Encoder batteries in a robot's base have to be changed from above in a few minutes, so this part closes the hatch over them and carries them out with it. The hatch is 48 × 180 mm, with four M4 threads on 60 × 198 about the same centre. Under the part hang a 42 × 70 circuit board on four M3 posts, 32 × 60 apart, and a cell holder 36 wide and 82 long with two M3 threads 72 apart, and both must pass the hatch; together they weigh under 100 g. It works in a dry, dusty welding shop, and 200 a year are wanted.

Everything hangs from one flat plate, so the fitter lifts out board and cells together. The load is under 1 N, and 1.5 mm sheet is ample. I cut it by laser from galvanised sheet, which is protected as it comes and needs no coating.

Board and holder go end to end, because the hatch is only 48 mm wide. The board's centre lies 48 mm to one side of the middle and the holder's 42 to the other. They then reach 83 mm each way in a hatch that reaches 90, with 14 mm between them for the wires. The board has 3 mm to spare on each long side.

The outline is 76 × 214 with 6 mm corners, and covers the hatch by 14 and 17 mm. Four 4.5 mm holes take the M4 screws, and six of 3.4 mm take the M3 screws of the posts and the holder.

The model, in CadQuery:

```python
"""Battery lid."""

import cadquery as cq

CLEARANCE = {3: 3.4, 4: 4.5, 5: 5.5, 6: 6.6, 8: 9, 10: 11, 16: 18}

LID_T = 1.5
LID_SIZE = (76, 214)
BOARD_PITCH = (32, 60)
BOARD_Y = 48
PACK_Y = -42
PACK_PITCH = 72
BOARD_POSTS = [(i * BOARD_PITCH[0] / 2, BOARD_Y + j * BOARD_PITCH[1] / 2) for i, j in ((1, 1), (-1, 1), (-1, -1), (1, -1))]  # on the lid
PACK_SCREWS = [(0, PACK_Y + s * PACK_PITCH / 2) for s in (1, -1)]

result = (
    cq.Workplane("XY")
    .box(*LID_SIZE, LID_T, centered=(True, True, False))
    .edges("|Z")
    .fillet(6)
    .faces(">Z")
    .workplane()
    .rarray(LID_SIZE[0] - 16, LID_SIZE[1] - 16, 2, 2)
    .hole(CLEARANCE[4])
    .pushPoints(BOARD_POSTS + PACK_SCREWS)
    .hole(CLEARANCE[3])
)
```
